A stack of six of these draws in, splits and cools the arc in each pole of a three-pole switch that breaks 600 A at 240 V, so a plug holds 18 and a year takes 7,200. With r measured along the plate from the shaft and z from the pole's mid-plane, two insulating walls 2 mm thick have their inner faces at z = ±15.175 and slots 17.6 x 2.2 mm centred on r = 110, at 9 mm pitch from plate to plate; a tube crosses the chute from r = 127 outward. The blade is 6.35 mm thick, passes through the stack with its tip at up to r = 107 and floats 1.2 mm to either side, in a room at 40 °C.

Steel attracts an arc magnetically, which copper or aluminium would not do, so the plate is plain DC01, zinc plated against rust. It is flat, and at 7,200 a year one blanking stroke makes it.

A notch lets the blade through. It is 18 mm wide at r = 92 and narrows to 10 mm at r = 114, so the steel closes in round the arc and pulls it toward the root. At the blade's tip the notch leaves 3.1 mm on each side, or 1.9 mm once the blade has floated over. The root lies 7 mm beyond the tip.

The body is 30.35 mm wide and fills the space between the walls. A tab on each side, 16 mm long and 2 mm proud, enters a slot and ends flush outside. The plate stops at r = 126, just short of the tube. At 2 mm thick it leaves 7 mm of air to the next plate.

The model, in CadQuery:

```python
"""Arc plate. The origin is at r = 110 on the pole's mid-plane: X runs outward along r, Y is the brief's z, and Z goes through the thickness."""

import cadquery as cq

BAR = 6.35
CHUTE_T = 2
BLOCK_T = 12
CHUTE_HALF = BAR / 2 + BLOCK_T

notch = (
    cq.Workplane("XY")
    .polyline([(-18, -9), (4, -5), (4, 5), (-18, 9)])
    .close()
    .extrude(CHUTE_T, both=True)
)

result = (
    cq.Workplane("XY")
    .center((-18 + 16) / 2, 0)
    .rect(16 + 18, 2 * CHUTE_HALF)
    .extrude(CHUTE_T / 2, both=True)
    .union(cq.Workplane("XY").box(16, 2 * (CHUTE_HALF + CHUTE_T), CHUTE_T))
    .cut(notch)
    .edges("|Z")
    .filter(lambda e: abs(e.Center().y) < 6)
    .fillet(3)
)
```
